Fourteen reagent cartridges slide from the front into a lift-out rack of parallel rails. Needed is the front end plate, which joins the rails and stands on the instrument's table.

In mm, z from the table's deck, y from the middle:
- 15 rail ends with M3 threads at z 74: y 0 to ±138 in steps of 23, and ±159.5. The inner rails are 9 wide; cartridge flanges slide on them at z 79.4.
- Between rails, wells 13 wide, reaching down to z 42.4, must pass through the plate.
- The deck, 2 thick, has slots 12.5 x 3 at y -130 and 100. A tray lies 8 below the deck's top.
- The table's sides are 326.5 apart inside, with a 2 mm radius at the deck.
- Another rack begins 5 mm in front of the rail ends.
- Piercing the foil can press 316 N on this plate.
- The rack must fit only one way round. Ethanol, ultraviolet light; 300 a year.

A flat plate does this job, so I laser-cut it from 2 mm stainless 304 and passivate it. With the heads of its M3 screws it takes 3.7 mm of the 5 mm in front of the rails.

Fourteen slots, 14 mm wide and open at the top, leave the wells 0.5 mm a side and 4 mm below. The teeth between them are 9 mm wide, as the rails are. They end 1.4 mm below the sliding face, so a flange cannot catch on them.

Of 316 N, an inner rail passes on about 316 / 14 = 23 N. A tooth sees 23 / (9 x 2) = 1.3 MPa.

The plate stands on its lower edge. Two tabs, 12 mm wide, drop 5 mm into the deck's slots and stay 3 mm above the tray. They are at unequal distances from the middle, so a rack turned round does not seat. The lower corners are chamfered 4 mm to clear the bends of the table.

The model, in CadQuery:

```python
"""Rack comb. The top of the table's deck, z 0 in the brief, is at z 52 here."""

import cadquery as cq

LANE = 23
LANES = 14
LANE_Y = [(k - (LANES - 1) / 2) * LANE for k in range(LANES)]
DECK_Z = 52
COMB_T = 2
COMB_HALF = 162.5
COMB_TABS = (-130, 100)
SHOULDER_Z = 131.4
LANE_SCREW_Z = 126
LEDGE_W = 9
SIDE_WALL = (-1.5, 0.5)


def both(v):
    return -v, v


SIDE_SCREW_Y = (SIDE_WALL[0] + LEDGE_W / 2) / 2
LANE_SCREW_Y = [y + LANE / 2 for y in LANE_Y[:-1]] + [*both(LANES * LANE / 2 - SIDE_SCREW_Y)]


def rack_end(top):
    """The plate up to the height top, with its screw holes and tabs, before the lanes are cut."""
    tabs = (
        cq.Workplane("YZ")
        .pushPoints([(y, DECK_Z) for y in COMB_TABS])  # uneven tabs key the rack
        .rect(12, 10)
        .extrude(COMB_T / 2, both=True)
        .edges("|X")
        .fillet(2)
    )
    return (
        cq.Workplane("YZ")
        .moveTo(0, (DECK_Z + top) / 2)
        .rect(2 * COMB_HALF, top - DECK_Z)
        .pushPoints([(y, LANE_SCREW_Z) for y in LANE_SCREW_Y])
        .circle(1.6)
        .extrude(COMB_T / 2, both=True)
        .edges("|X")
        .edges("<Z")
        .chamfer(4)
        .union(tabs)
    )


plate = rack_end(SHOULDER_Z - 1.4)
lanes = (
    cq.Workplane("YZ")
    .pushPoints([(y, SHOULDER_Z) for y in LANE_Y])
    .rect(LANE - LEDGE_W, 82)
    .extrude(COMB_T, both=True)
    .edges("|X")
    .fillet(3)
)
comb = plate.cut(lanes)

result = comb
```
